Two small conductors in each plug-in relay join the ends of the coil's 0.067 mm wire to the coil terminals, so 1,000,000 are made a year; they carry 20 mA at 24 V. Each is held in a 0.47 mm hole, 1.7 mm deep, that opens downward in the coil's bobbin, and the wire's end is wrapped and soldered on it just below, while it is still straight. Measured from the mouth of that hole, the terminal's middle stands 2 mm ahead; it is 0.5 mm thick and has a notch 0.6 mm wide, open at the top, with its floor 3.4 mm down, and the base's deck lies 4.6 mm down.

Current doesn't size this pin: 0.02 A through 0.196 mm² is 0.1 A/mm². It has to stay put while a wire is wrapped on it, and then reach a terminal.

I cut it from 0.5 mm brass wire, which bends easily, and tin it for both solder joints. In the bobbin's 0.47 mm hole it has 0.03 mm of press, and in the terminal's notch 0.05 mm of play on each side.

Below the bobbin 2.35 mm stays straight for the wrapped end. One bend of 0.8 mm radius, made after that joint, turns the pin forward. Its axis then lies 3.15 mm down, so the wire rests on the notch's floor. The foot reaches 2.8 mm ahead, 0.55 mm past the terminal, so solder can form a fillet on both faces.

CAD program (CadQuery, mm):

```python
"""Coil pin. Origin where it leaves the bobbin. The wire's end is wrapped and dip-soldered on it before it is bent toward its terminal"""

import cadquery as cq

COIL_TOP = 12.5
CORE_Z = 23.3
BOSS_Z = -8.1
COIL_PIN_D, COIL_PIN_R, COIL_PIN_GRIP, COIL_PIN_L, NOTCH = 0.5, 0.8, 1.7, 2.8, 0.7
COIL_PIN_DROP = CORE_Z + BOSS_Z - COIL_TOP + NOTCH - COIL_PIN_D / 2

path = (
    cq.Workplane("XZ")
    .moveTo(0, COIL_PIN_GRIP)
    .lineTo(0, COIL_PIN_R - COIL_PIN_DROP)
    .tangentArcPoint((COIL_PIN_R, -COIL_PIN_DROP), relative=False)
    .lineTo(COIL_PIN_L, -COIL_PIN_DROP)
)
pin = cq.Workplane("XY").workplane(offset=COIL_PIN_GRIP).circle(COIL_PIN_D / 2).sweep(path)

result = pin
```
